Sizes are from the computer's centre, seen from behind.
- Carries a robot's navigation computer (Mini-ITX, 0.55 kg) behind its column and the power board before it, and holds the skirt's lower shells.
- Column: 40 × 40 tube; the part lies on its back face. M4 threads at x = ±10, y = 103 and -88.
- Computer holes, M3: (78.65, -74.84), (-78.83, -51.98), (78.65, 80.1), (-78.83, 80.1).
- Power board, M3: x = ±59, y = 102, 20 and -62. It must clear the column's front.
- Shells at y = 103: the back one is held by M4 screws from behind at x = ±48, the front one by 2.9 tapping screws at x = ±76.
- Room: 190 wide between cables; converters below reach up to y = -98.
- 300 a year, indoors.

One flat plate can serve both boards and both shells, since all of them fasten square to the column's back. I cut it by laser from 4 mm S235, 176 wide and 213 high, and zinc plate it. The sheet is thick enough to be tapped directly: M3 for the boards, M4 for the back shell. The front shell's screws pass through 3.6 holes.

Four M4 screws in 4.5 holes, 191 apart in height, hold it to the column. The lower edge ends at y = -96, 2 mm above the converters.

Two windows of 42 × 140 take out about 0.36 kg. They leave an 18 mm web down the middle and end at x = 51, so the power board's threads at x = 59 keep 6.5 mm of metal beside them.

The power board stands on 50 mm spacers. The column is 40 deep, so the board clears it by 10.

CAD program (CadQuery, mm):

```python
"""Computer plate. It lies on the column's back, and holds the navigation computer behind it and the power board before it."""

import cadquery as cq

SIDES = (1, -1)
POWER_Z = 362


def both(*points):
    """Each point and its mirror image across x = 0."""
    return [(side * x, *rest) for x, *rest in points for side in SIDES]


def grid(dx, dy, x=0, y=0):
    """The corners of a rectangle, or the two ends of a line."""
    return sorted({(x + i * dx / 2, y + j * dy / 2) for i in SIDES for j in SIDES})


POWER_HOLES = grid(118, 164) + grid(118, 0)
RIB_T = 4
RIB_L = 176
LOWER_RIB_Z = 445
RIB_SCREW_X = 10
BACK_BOSS_X = 48
FRONT_BOSS_X = 76
COMPUTER_Z, COMPUTER, COMPUTER_PLATE_Z = 342, 170, 254
MINI_ITX_HOLES = [(6.35, 10.16), (163.83, 33.02), (6.35, 165.1), (163.83, 165.1)]  # Mini-ITX, from the corner between sockets and card slot
COMPUTER_HOLES = [(COMPUTER / 2 - x, y - COMPUTER / 2) for x, y in MINI_ITX_HOLES]


def shifted(points, dx=0, dy=0):
    return [(x + dx, y + dy, *rest) for x, y, *rest in points]


low, high = COMPUTER_PLATE_Z - COMPUTER_Z, LOWER_RIB_Z - COMPUTER_Z
bottom, top = low - 8, high + 14

windows = (
    cq.Workplane("XY")
    .pushPoints(grid(60, 0))
    .rect(42, 140)
    .extrude(RIB_T)
    .edges("|Z")
    .fillet(10)
)

result = (
    cq.Workplane("XY")
    .center(0, (bottom + top) / 2)
    .rect(RIB_L, top - bottom)
    .extrude(RIB_T)
    .edges("|Z")
    .fillet(12)
    .cut(windows)
    .faces(">Z")
    .workplane(origin=(0, 0, 0))
    .pushPoints(both((RIB_SCREW_X, high), (RIB_SCREW_X, low)))
    .hole(4.5)
    .pushPoints(both((BACK_BOSS_X, high)))
    .hole(4)
    .pushPoints(both((FRONT_BOSS_X, high)))
    .hole(3.6)
    .pushPoints(COMPUTER_HOLES + shifted(POWER_HOLES, dy=POWER_Z - COMPUTER_Z))
    .hole(3)
)
```
